A GPS mast on a quadcopter folds down for storage. This foot fixes its hinge to the top plate; 5,000 a year.

Datum: mast axis at the plate's upper face, x right, y forward. The arm below points outward at 225°.
- Four M2.5 screws of that arm: 12.2 mm outward and ±12 across; 8.1 mm inward and ±8 across.
- The mast ends in a round tongue, 5 mm across, with a ball end on a 2 mm pin, 8 mm long, at height 13. From 6.5 mm beyond the pin's axis the mast is 10 mm across.
- It folds toward 7° right of straight ahead, from upright to level, and needs a stop at each end.
- A collar on the mast, bore 10.2 mm, screws down round the hinge and must find a flat face at height 10.35 to lock it. Its bore then ends at height 17.8, where its thread begins.
- About 40 g stands above the hinge; a hard landing presses it down with some 11 N.
- The screw heads must stay below 5 mm, under the controller.

The foot combines a flat cross, a round post and a slot, so it is milled from one block of 6061-T6. A moulded hinge would creep under the collar's steady clamping.

The base is 2 mm thick, so a 2.5 mm screw head ends at 4.5 mm. Four arms, 6.6 mm wide, run straight to the screws and leave the rest of the plate open; 3.2 mm fillets join them.

The pedestal is 12.4 mm in diameter and ends at 10.35. Its rim outside the 10.2 mm collar bore is the locking face. Above it stands a 10 mm post, up to 17.4, which the collar surrounds with 0.1 mm a side.

A 5.15 mm slot leaves cheeks 2.4 mm thick and opens toward the fold. Its closed back stops the mast about 2° past upright and its floor about 1.4° past level, so no separate stops are needed. The pin hole is 1.98 mm, a press fit.

CAD program (CadQuery, mm):

```python
"""Mast foot."""

import math
import cadquery as cq

ARM_ANGLES = (45, 135, 225, 315)  # far right, far left, near left, near right
TOP_SCREWS = [(56.6, 12), (56.6, -12), (36.3, 8), (36.3, -8)]  # along and across an arm
MAST_R = 44.4  # where the lines through one arm's four screws cross
FOOT_T, FOOT_ARM_W, FOOT_FILLET, FOOT_HOLE = 2, 6.6, 3.2, 2.8
PEDESTAL_D, PIVOT_Z, TONGUE_D, FORK_D, FORK_H, FORK_LEAD, HINGE_PLAY = 12.4, 13, 5, 10, 4.4, 0.4, 0.15  # hinge inside the collar
TONGUE_Z, FORK_TOP = PIVOT_Z - TONGUE_D / 2, PIVOT_Z + FORK_H
PEDESTAL_Z = TONGUE_Z - HINGE_PLAY
FOLD_AIM = 7  # degrees from +y toward +x: the folded mast lies between the controller and the far left propeller's disc
PIN_SEAT_D = 1.98


def polar(r, degrees):
    return r * math.cos(math.radians(degrees)), r * math.sin(math.radians(degrees))


def turned(points):
    """A solid of revolution about z from its half section (r, z)."""
    return cq.Workplane("XZ").polyline(points).close().revolve(360, (0, 0, 0), (0, 1, 0))


PIN_WAY = (*polar(1, -FOLD_AIM), 0)


def foot_holes():
    c, s = polar(1, ARM_ANGLES[2])
    return [((x - MAST_R) * c - y * s, (x - MAST_R) * s + y * c) for x, y in TOP_SCREWS]


def foot_plate():
    hub_r = PEDESTAL_D / 2 + 0.5
    cross = cq.Workplane("XY").circle(hub_r).extrude(FOOT_T)
    for x, y in foot_holes():
        arm = (
            cq.Workplane("XY")
            .center(x / 2, y / 2)
            .slot2D(math.hypot(x, y) + FOOT_ARM_W, FOOT_ARM_W, math.degrees(math.atan2(y, x)))
            .extrude(FOOT_T)
        )
        cross = cross.union(arm)
    return (
        cross.edges("|Z")
        .filter(lambda e: abs(math.hypot(e.Center().x, e.Center().y) - hub_r) < 0.01)
        .fillet(FOOT_FILLET)
    )


holes = cq.Workplane("XY").pushPoints(foot_holes()).circle(FOOT_HOLE / 2).extrude(FOOT_T)

pedestal = turned([
    (0, 0),
    (PEDESTAL_D / 2, 0),
    (PEDESTAL_D / 2, PEDESTAL_Z),
    (FORK_D / 2, PEDESTAL_Z),
    (FORK_D / 2, FORK_TOP - FORK_LEAD),
    (FORK_D / 2 - FORK_LEAD, FORK_TOP),
    (0, FORK_TOP),
])

# the slot opens to the nose, where the cable of the GPS receiver on the mast goes slack: its back and its floor are the two stops
slot = (
    cq.Workplane(cq.Plane((0, 0, PEDESTAL_Z), PIN_WAY, (0, 0, 1)))
    .center(0, FORK_D / 2)
    .slot2D(FORK_D + HINGE_PLAY + TONGUE_D + HINGE_PLAY, TONGUE_D + HINGE_PLAY, 90)
    .extrude(FORK_TOP - PEDESTAL_Z)
)

pin_seat = (
    cq.Workplane(cq.Plane((0, 0, PIVOT_Z), (0, 0, 1), PIN_WAY))
    .circle(PIN_SEAT_D / 2)
    .extrude(PEDESTAL_D / 2, both=True)
)

result = foot_plate().cut(holes).union(pedestal).cut(slot).cut(pin_seat)
```
